A linear unit's rail has a 14 mm slot along its top, and dust must stay out of it. Design the cover.

- The rail is 500 mm long. The slot lies in a bed 20.6 mm wide and 1.2 mm deep.
- A carriage body 194 mm long travels 286 mm along the rail at up to 500 mm/s. Inside it the cover must pass over a holder that stands 15 mm above the bed for 35 mm each side of the middle. Two plastic rests there top out at 15.5 mm. At each end of the body a plastic slider, its sole curved to 57.8 mm radius, holds the cover down in the bed.
- Each end enters a pocket in an end block, 25 mm wide and 23.5 mm deep from the rail's end.
- A cone-point screw stands in each pocket, 10 mm from the rail's end, to draw the cover taut at about 20 N. A plate then clamps it.
- 200 a year.

The cover has to rise and lie down again at every pass, so it must bend elastically: stainless 301 in spring temper, 0.2 mm thick, cut flat from strip. It is shown as fitted, in a wave over the holder.

Each side of the wave is two opposed arcs of 58 mm radius and 30°. They rise 15.5 mm in 58 mm, so with the 70 mm flat crest the wave takes 186 mm and stays within the 194 mm body. Bending stress is 190 000 x 0.2/(2 x 58) = 330 N/mm², low for this temper.

A width of 20 mm gives 0.3 mm of side play in the bed and 3 mm of overlap beside the slot. The ends reach 22 mm into the 23.5 mm pockets. A 5 mm hole near each end lies 1 mm inward of its screw, so the cone bears on the hole's outer edge and can draw the strip by up to 1 mm.

CAD program (FreeCAD, mm):

```python
"""Cover strip. Flat spring strip, drawn as it lies: bent over the holder, its underside on z = 0 and the wave's crest at x = 0. The carriage is shown 8 mm off the rail's middle, which so lies at x = -8."""

import math
import FreeCAD as App
import Part
from FreeCAD import Vector

STROKE = 226
SPARE_DRIVE, SPARE_FAR = 40, 20  # travel beyond the stroke
CARRIAGE_X = 8
CARRIAGE_L = 214
RAIL_L = STROKE + SPARE_DRIVE + SPARE_FAR + CARRIAGE_L
TENSION_X = 10
STRIP_W = 20
STRIP_T, STRIP_GRIP = 0.2, 22
WAVE_R, WAVE_ANGLE, WAVE_CREST = 58, 30, 35  # the wave that travels with the carriage
WAVE_RUN = 2 * WAVE_R * math.sin(math.radians(WAVE_ANGLE))
WAVE_RISE = 2 * WAVE_R * (1 - math.cos(math.radians(WAVE_ANGLE)))
EYE_D, EYE_SHIFT = 5, 1  # a hole near each end, on whose outer edge the tension screw's cone bears, and how far that can draw it
EYE_X = RAIL_L / 2 + TENSION_X - EYE_SHIFT
SIDES = (-1, 1)


def point(x, z):
    return Vector(x, -STRIP_W / 2, z)


def line(start, end):
    return Part.LineSegment(point(*start), point(*end)).toShape()


def arc(centre, radius, start, sweep):
    angles = [math.radians(start + sweep * t) for t in (0, 0.5, 1)]
    points = [point(centre[0] + radius * math.cos(a), centre[1] + radius * math.sin(a)) for a in angles]
    return Part.Arc(*points).toShape()


half = RAIL_L / 2 + STRIP_GRIP
edges = []
for lift in (0, STRIP_T):
    edges.append(line((-WAVE_CREST, WAVE_RISE + lift), (WAVE_CREST, WAVE_RISE + lift)))
    for end in SIDES:
        crest = (end * WAVE_CREST, WAVE_RISE - WAVE_R)
        foot = (end * (WAVE_CREST + WAVE_RUN), WAVE_R)
        edges.append(arc(crest, WAVE_R + lift, 90, -end * WAVE_ANGLE))
        edges.append(arc(foot, WAVE_R - lift, -90, -end * WAVE_ANGLE))
        edges.append(line((foot[0], lift), (end * half - CARRIAGE_X, lift)))
for end in SIDES:
    edges.append(line((end * half - CARRIAGE_X, 0), (end * half - CARRIAGE_X, STRIP_T)))

profile = Part.Face(Part.Wire(Part.sortEdges(edges)[0]))
strip = profile.extrude(Vector(0, STRIP_W, 0))
for end in SIDES:
    strip = strip.cut(Part.makeCylinder(EYE_D / 2, STRIP_T + 2, Vector(end * EYE_X - CARRIAGE_X, 0, -1)))

result = strip
Part.show(result)
```
